This panel closes the underside of a small instrument case and carries its circuit board. Take the middle of the panel's underside as datum, x along the case.

It lies in rebates 6 mm high in the four bamboo walls. The rebates' inner walls are 374 mm apart in x and 82 mm in y. The board stands on six M3 standoffs, 10 mm high, at x = -40, 20 and 80, y = ±23. They are threaded 5 mm deep from below. Two driver chips sit at x = 20 and 50 and need air from underneath. Four rubber pads, 28 x 20 x 3 mm, are glued below at x = ±163, y = ±31, and carry the whole machine, 1.6 kg. Nothing may stand out below and scratch the table. Indoor use, 30 to 65 % humidity. We build 12 a year.

The panel is glued on all four edges while the humidity swings, so I use plywood: its crossed layers move little either way. At 6 mm thick it fills the rebates and lies flush with the walls. The outline is 374 x 82.

A router cuts everything from one side, with the underside up. The six screw holes are 3.4 mm, countersunk to 6.72 mm from below, so the heads lie flush. The countersink goes 1.7 mm deep and leaves 4.3 mm of wood under each head. An M3 x 10 screw then enters the standoff by 4 of its 5 mm.

Five slots, 28 x 5 mm at 14 mm pitch, are centred on x = 40. They span x = 9.5 to 70.5, under both drivers, and the 3 mm pads leave a gap for air to reach them. The slots end at y = ±14, so more than 5 mm of wood stays between them and the countersinks.

CAD program (build123d, mm):

```python
"""Box floor."""

from build123d import *

BOX_L = 382
BOX_W = 90
FLOOR_T = 6
LIP = 4  # what a rebate leaves of a board
VENT_W = 5
VENT_L = 28
VENT_PITCH = 14
VENT_COUNT = 5
VENT_X = 40
CLEAR = {3: 3.4, 4: 4.5, 5: 5.5}  # clearance holes for M3, M4, M5
END_L = BOX_W - 2 * LIP
FLOOR_L = BOX_L - 2 * LIP
BOARD_X = 20
BOARD_HOLES = [(x, y) for x in (-60, 0, 60) for y in (-23, 23)]


def at(origin, z=(0, 0, 1), x=None):
    """A place by its origin and the way its z axis (and x axis) points."""
    return Plane(origin, x_dir=x, z_dir=z).location


COUNTERSINK = 6.72  # ISO 10642 M3

with BuildPart() as floor:
    with BuildSketch():
        Rectangle(FLOOR_L, END_L)
        with Locations((VENT_X, 0)), GridLocations(VENT_PITCH, 0, VENT_COUNT, 1):
            SlotOverall(VENT_L, VENT_W, rotation=90, mode=Mode.SUBTRACT)
    extrude(amount=FLOOR_T)
    with Locations(*[at((BOARD_X + x, y, 0), (0, 0, -1)) for x, y in BOARD_HOLES]):
        CounterSinkHole(CLEAR[3] / 2, COUNTERSINK / 2, counter_sink_angle=90)

result = floor.part
```
